Fixed hollow mast of a small drone that flies in rain; 2,000 a year. Heights (mm) are from its foot, angles from one wire exit.
- Clamped from 0 to 10; a 1.2 peg at height 5, 150°, stops it turning.
- Bearings of bore 5 sit within 30.3–42.1 and 70.5–82.3, held by DIN 471 circlips whose outer faces lie at 29.3 and 83.3.
- 90° cone-point M2 set screws: 50.9 at −30°, 61.7 at 150°, 91.9 at 90° and 210°.
- A hub surrounds it from 85.8 to 93.4.
- Two 1.52 leads and a 0.7 cable enter at the top. Wires leave on two opposite sides at 56.3, between bonded carriers 7 apart; a can joins these and carries bending across the gap.
- Thinner wires continue to the foot.
- Each end takes a rubber liner, 4 across and 2.5 deep. Each wire exit takes one too, 0.5 thick all round.
- Load: 14 N sideways at 140. Rotors shake it at 88 Hz in hover and at 157 Hz at 72 km/h, so it must bend little.

Stiffness settles the material. The bearings fix the outside at 5 and the leads limit the wall, so the modulus has to help, and steel has three times that of aluminium. I take 420 stainless tube because it resists rain and hardens to 45 HRC for the bearings and screw points.

The two 1.52 leads lie side by side in 3.04, so the bore is 3.5. With 4.98 outside, the section modulus is 9.2 mm³, and 14 N × 130 mm gives 198 MPa at the clamp's edge. The lower circlip groove, 4.8 across, sees as much: 14 × 110 / 7.8 mm³. Both are far below yield.

The tube is sawn to 92.9, which ends it just inside the hub. Slot and holes are cut while it is soft; then it is hardened and ground, so the bearing fit comes after any distortion. The slot is 2.8 x 6.6 and goes through both walls, inside the 7 that the carriers leave. Each set screw gets a 0.8 hole with a 90° mouth, so it locates height and angle. The circlip grooves are only 0.1 deep per side, which spares the wall.

The model, in build123d:

```python
"""Mast. Its x runs through the slot for the wires."""

import math
from build123d import *

ON_FLOOR = (Align.CENTER, Align.CENTER, Align.MIN)
SIDES = (1, -1)
DRAFT = 0.7
FRAME_TOP = 107.2
CLAMP_L = 10
MAST_KEY = 1.3
MAST_D, MAST_BORE, MAST_FOOT, MAST_L = 5, 3.5, FRAME_TOP - CLAMP_L, 92.9
MAST_FIT = MAST_D - 0.02
MOUTH_D, MOUTH_L, MOUTH_SINK = 4, 2.5, 0.2  # each end of the bore is opened for a grommet
WIRE_SLOT = (2.8, 6.6)
SLOT_AZIMUTH = -60
DIMPLE = 0.8
SET_TIP = 0.5
SET_R = 2.05
MOTOR_Z = 153.5
CAN_HALF = 9.1
BELL_RIM = 10.9
CAN_SCREW = 3.7
NECK_TOP = 15.1
RETAINER_L = 0.4
CLIP_T = 0.6
CLIP_GROOVE = 4.8
CLIP_GROOVE_W = 0.8
CLIP_Z = BELL_RIM + NECK_TOP + RETAINER_L
DECK_Z = 197
BOWL_ROWS = [(-14, 6, 7, 9, 3), (-13.1, 7.9, 11, 14, 2.9), (-11.4, 10.2, 15.5, 20, 2.7), (-9, 12.4, 19.3, 26, 2.5)]
BOWL_FOOT = BOWL_ROWS[0][0]
HUB_SET = 6.1
HUB_SET_ANGLES = (30, 150)


def turned(points):
    """A solid of revolution about z from (radius, height) corners."""
    with BuildPart() as part:
        with BuildSketch(Plane.XZ):
            Polygon(*points, align=None)
        revolve(axis=Axis.Z)
    return part.part


def sleeve(bore, outside, length):
    return turned([(bore / 2, 0), (outside / 2, 0), (outside / 2, length), (bore / 2, length)])


def post(at, way, d, length, draft=DRAFT):
    """A round boss or core pin that is d across at its free end."""
    return Solid.make_cone(d / 2 + length * math.tan(math.radians(draft)), d / 2, length, Plane(at, z_dir=way)) if draft else Solid.make_cylinder(d / 2, length, Plane(at, z_dir=way))


CLAMP_Z = FRAME_TOP - CLAMP_L / 2
DIMPLES = [(s * 90, MOTOR_Z + s * (CAN_HALF - CAN_SCREW)) for s in SIDES] + [(angle, DECK_Z + BOWL_FOOT + HUB_SET) for angle in HUB_SET_ANGLES]
DIMPLE_R = SET_R + (DIMPLE - SET_TIP) / 2
CLIP_GROOVES = [MOTOR_Z - MAST_FOOT + s * (CLIP_Z + CLIP_T - CLIP_GROOVE_W / 2) for s in SIDES]
MAST_ENDS = [Pos(0, 0, MAST_L), Rot(180, 0, 0)]


def wire_slot(grow):
    with BuildSketch() as slot:
        SlotOverall(WIRE_SLOT[1] + 2 * grow, WIRE_SLOT[0] + 2 * grow, rotation=90)
    return slot.sketch


def polar(radius, angle, z=None):
    x, y = radius * math.cos(math.radians(angle)), radius * math.sin(math.radians(angle))
    return (x, y) if z is None else (x, y, z)


with BuildPart() as part:
    Cylinder(MAST_FIT / 2, MAST_L, align=ON_FLOOR)
    chamfer(part.edges().filter_by(GeomType.CIRCLE), 0.1)
    Cylinder(MAST_BORE / 2, MAST_L, align=ON_FLOOR, mode=Mode.SUBTRACT)
    # A seat for a grommet in each end
    mouth = turned([(0, 0), (MOUTH_D / 2 + MOUTH_SINK, 0), (MOUTH_D / 2, -MOUTH_SINK), (MOUTH_D / 2, -MOUTH_L), (0, -MOUTH_L - 0.3 * MOUTH_D)])
    add([end * mouth for end in MAST_ENDS], mode=Mode.SUBTRACT)
    # The way out for the wires, the hole for the frame's key, a cone seat for each set screw and a groove for each circlip
    extrude(Plane.YZ * Pos(0, MOTOR_Z - MAST_FOOT) * wire_slot(0), amount=MAST_D, both=True, mode=Mode.SUBTRACT)
    add(post((0, 0, CLAMP_Z - MAST_FOOT), polar(1, 90 - SLOT_AZIMUTH, 0), MAST_KEY, MAST_D, 0), mode=Mode.SUBTRACT)
    seat = turned([(0, -0.6), (DIMPLE / 2, -0.6), (DIMPLE / 2, 0), (DIMPLE / 2 + 0.5, 0.5), (0, 0.5)])
    add([Plane(polar(DIMPLE_R, angle - SLOT_AZIMUTH, z - MAST_FOOT), z_dir=polar(1, angle - SLOT_AZIMUTH, 0)) * seat for angle, z in DIMPLES], mode=Mode.SUBTRACT)
    add([Pos(0, 0, z - CLIP_GROOVE_W / 2) * sleeve(CLIP_GROOVE, MAST_D + 1, CLIP_GROOVE_W) for z in CLIP_GROOVES], mode=Mode.SUBTRACT)

result = part.part
```
